Two of these pins join a quick coupler to an excavator's arm and link, so 1,200 are needed a year. Measured along the pin from the outer face of the first bush, the coupler's two 50 mm bores run from 0 to 30 mm and from 234 to 277 mm. The arm's bush, 200 mm wide, lies between them, turns on the pin and needs grease from outside. The pin itself must not turn in the coupler: an M10 bolt crosses the second bush at 265 mm. Welding may shift the bushes apart by up to 3 mm. The worst load is 101 kN across the pin, spread over the arm's width, in mud and rain.

Each bush takes half the load, and the lever from there to the middle of each half of the arm is about 70 mm. Bending is 50,500 × 70 / 12,100 = 290 MPa. That is too near yield for plain structural steel, so the pin is 42CrMo4. It is turned, induction-hardened where the arm turns on it, ground and blackened.

The shank is 49.8 mm, for 0.2 mm of play. A 60 mm head stops it at one end. The shank is 279 mm long, so with the head 3 mm off the bush its end lies 1 mm inside the far one. Those 3 mm take up the welding scatter.

The 10.5 mm cross hole is 268 mm from under the head, outside the loaded span, and is left soft for drilling.

Grease enters through the head. A well 25 mm wide and 12 mm deep shelters the nipple, and a 9 mm bore leads to a 5 mm outlet 70 mm along, inside the arm's bush. The other end has a 60° centre hole for grinding, 5 mm wide, with a 2.5 mm pilot. In a plain 90° cone without a pilot, the 60° centre would bear on its tip alone. The pilot ends 5 mm deep, 0.75 mm short of the cross hole.

CAD program (FreeCAD, mm):

```python
"""Mounting pin. Z runs along it from under the head; the first bush's outer face is at Z = 3."""

import math
import FreeCAD as App
import Part
from FreeCAD import Vector

PLATE, FILLER = 12, 25
GUIDE_X = 61
CHEEK_X = GUIDE_X + PLATE
FILLER_X = CHEEK_X + PLATE
SIDE_X = FILLER_X + FILLER
OUTER_X = SIDE_X + PLATE
PIN_PLAY = 0.2  # of the pin in the coupler's two bores, which are cut in line after welding
MOUNT_D = 50
COLLAR_OUT, BOSS_OUT = 23, 10
HEAD_D, HEAD_T, HEAD_ROOT, HEAD_GAP = 60, 12, 0.8, 3  # the gap between head and bush takes up the bushes' shift in welding
HEAD_X = OUTER_X + BOSS_OUT + HEAD_GAP
MOUNT_L = HEAD_X + OUTER_X + COLLAR_OUT - 1
CROSS_HOLE = 10.5
CROSS_OUT = 11
CROSS_AT = HEAD_X + OUTER_X + CROSS_OUT  # from under the pin's head
CENTRE_HOLE, CENTRE_PILOT, CENTRE_DEEP = 5, 2.5, 5  # for a 60 degree centre; the pilot ends just short of the cross hole
NIPPLE_WELL, NIPPLE_DEEP, NIPPLE_THREAD, NIPPLE_TAPPED = 25, 12, 10, 9  # M10 x 1
GREASE_D, GREASE_DEEP, GREASE_OUTLET, GREASE_AT = 9, 90, 5, 70


def turned(points):
    """Revolves a profile of (diameter, z) points about Z"""
    profile = [Vector(d / 2, 0, z) for d, z in points]
    face = Part.Face(Part.makePolygon(profile + profile[:1]))
    return face.revolve(Vector(0, 0, 0), Vector(0, 0, 1), 360)


MOUNT_SHANK = MOUNT_D - PIN_PLAY
CENTRE_CONE = (CENTRE_HOLE - CENTRE_PILOT) / 2 / math.tan(math.radians(30))
CENTRE_POINT = CENTRE_PILOT / 2 / math.tan(math.radians(59))  # the pilot drill's point
MOUNTING_PIN = [(0, -HEAD_T), (HEAD_D - 3, -HEAD_T), (HEAD_D, 1.5 - HEAD_T), (HEAD_D, 0), (MOUNT_SHANK + 2 * HEAD_ROOT, 0), (MOUNT_SHANK, HEAD_ROOT),
                (MOUNT_SHANK, MOUNT_L - 2), (MOUNT_SHANK - 4, MOUNT_L), (CENTRE_HOLE, MOUNT_L),
                (CENTRE_PILOT, MOUNT_L - CENTRE_CONE), (CENTRE_PILOT, MOUNT_L - CENTRE_DEEP + CENTRE_POINT), (0, MOUNT_L - CENTRE_DEEP)]

# nipple well, thread and grease bore, drilled from the head with a 140 degree point
WELL_END = NIPPLE_DEEP - HEAD_T
THREAD_END = WELL_END + NIPPLE_TAPPED
GREASE_END = GREASE_DEEP - HEAD_T
GREASE_TIP = GREASE_END + GREASE_D / 2 / math.tan(math.radians(70))
GREASE_BORE = [(0, -HEAD_T), (NIPPLE_WELL, -HEAD_T), (NIPPLE_WELL, WELL_END), (NIPPLE_THREAD, WELL_END),
               (NIPPLE_THREAD, THREAD_END), (GREASE_D, THREAD_END), (GREASE_D, GREASE_END), (0, GREASE_TIP)]

outlet = Part.makeCylinder(GREASE_OUTLET / 2, MOUNT_D / 2, Vector(0, 0, GREASE_AT), Vector(0, -1, 0))
cross_hole = [Part.makeCylinder(CROSS_HOLE / 2, MOUNT_D / 2, Vector(0, 0, CROSS_AT), Vector(side, 0, 0)) for side in (1, -1)]

result = turned(MOUNTING_PIN).cut(turned(GREASE_BORE)).cut(outlet).cut(cross_hole)
Part.show(result)
```
